- Job: keep hands and sleeves from brushing a shaft coupling that turns at up to 720 rpm.
- Datum: the shaft's axis, and the rear face of the motor plate.
- The coupling is 40 mm in diameter and lies 18 to 68 mm ahead of that face.
- The motor plate is 99.6 mm square, centred on the axis and 12.7 mm thick. Its top edge has two M5 threads, 46 mm apart, at mid-thickness.
- A bearing block, 88 mm wide and 35 mm long, is centred 122.7 mm ahead of the datum face. It reaches 26 mm above the axis over its middle 52 mm, and 16 mm beside that. Ahead of it the shaft is 25 mm in diameter, and the next 30 mm above and beside the shaft are free.
- Below is a shelf 101.6 mm wide, centred on the axis, with its top 34 mm under the axis. A frame tube adjoins the shelf's left edge; its top is 12 mm under the axis.
- The guard must come off for service with the motor in place. 20 a year.

A folded hood does this with three bends. I make it from 1.9 mm S235 sheet, laser-cut and bent with a 2 mm inner radius.

Inside it is 100.6 mm wide, so it drops over the 99.6 mm motor plate with 0.5 mm to spare on each side. Two M5 screws from above hold it, and it lifts straight off. It is 143.5 mm long and ends just ahead of the bearing block.

The legs differ. Both straddle the shelf's edges, so the left one would land on the frame tube; it is 59.8 mm long and stops 2 mm above it. The right one is 82.8 mm long and stops 1 mm above the shelf.

The third bend makes a flap at the front end. A plain hood that ended over the middle of the bearing block would stay open above it, by about 24 mm over its middle and 34 mm beside that. The coupling turns only 55 mm behind such an opening, so a finger could reach it. The flap hangs 35 mm below the roof's underside, 1.4 mm ahead of the block. It ends 1 mm below the block's shoulders and 2 mm above the shaft, so the hood still lifts straight off. It is 96 mm wide, because the roof is flat for only 96.6 mm between the bends of the legs; that leaves 2 mm between the flap and each leg. The 6 mm left on each side of the block let in no more than a fingertip, and the coupling is about 72 mm further back.

CAD program (CadQuery, mm):

```python
"""Coupling guard. z = 0 is the top of the motor plate"""

import cadquery as cq


def span(size, middle=0):
    return (middle - size / 2, middle + size / 2)


CLEAR = {3: 3.4, 4: 4.5, 5: 5.5, 6: 6.6, 8: 9, 10: 11, 12: 13.5, 16: 17.5}  # ISO 273 medium
CONSOLE_T = 1.9
CONSOLE_R = 2
ARM_TOP = 1432
SHELF_W = 101.6
SHELF_Z = 1410
SHELF_END = 1310
SUPPORT_H = 34
BALL_SCREW_Z = SHELF_Z + SUPPORT_H
SUPPORT_Y = (-35, 1200)
SUPPORT_L = (26, 35)
MOTOR_PLATE_T = 12.7
MOTOR_PLATE_W, GUARD_SCREW_PITCH = SHELF_W - 2, 46
FLAP_W, FLAP_H, FLAP_GAP = 96, 35, 1.4  # as wide as the roof is flat; the gap is to the bearing block

inner, outer, low = SHELF_W / 2 - 0.5, SHELF_W / 2 - 0.5 + CONSOLE_T, [z - BALL_SCREW_Z - MOTOR_PLATE_W / 2 for z in (ARM_TOP + 2, SHELF_Z + 1)]
front = SUPPORT_Y[1] - SUPPORT_L[1] / 2 - FLAP_GAP - CONSOLE_T - SHELF_END - MOTOR_PLATE_T

section = (
    cq.Workplane("XZ")
    .polyline([(-outer, low[0]), (-inner, low[0]), (-inner, 0), (inner, 0), (inner, low[1]), (outer, low[1]), (outer, CONSOLE_T), (-outer, CONSOLE_T)])
    .close()
    .extrude(-front - CONSOLE_R - CONSOLE_T)  # the legs end where the front bend begins
    .edges("|Y").edges(">>Z[-2]").fillet(CONSOLE_R)
    .edges("|Y").edges(">Z").fillet(CONSOLE_R + CONSOLE_T)
)

# roof and flap in one strip; keeps fingers off the coupling
flap = (
    cq.Workplane("YZ")
    .polyline([(front, -FLAP_H), (front + CONSOLE_T, -FLAP_H), (front + CONSOLE_T, 0), (0, 0), (0, CONSOLE_T), (front, CONSOLE_T)])
    .close()
    .extrude(FLAP_W / 2, both=True)
    .edges("|X").edges(">>Z[-2]").edges("<Y").fillet(CONSOLE_R)
    .edges("|X").edges(">Z").edges("<Y").fillet(CONSOLE_R + CONSOLE_T)
)

screw_holes = (
    cq.Workplane("XY")
    .pushPoints([(x, -MOTOR_PLATE_T / 2) for x in span(GUARD_SCREW_PITCH)])
    .circle(CLEAR[5] / 2)
    .extrude(CONSOLE_T)
)

result = section.union(flap).cut(screw_holes)
```
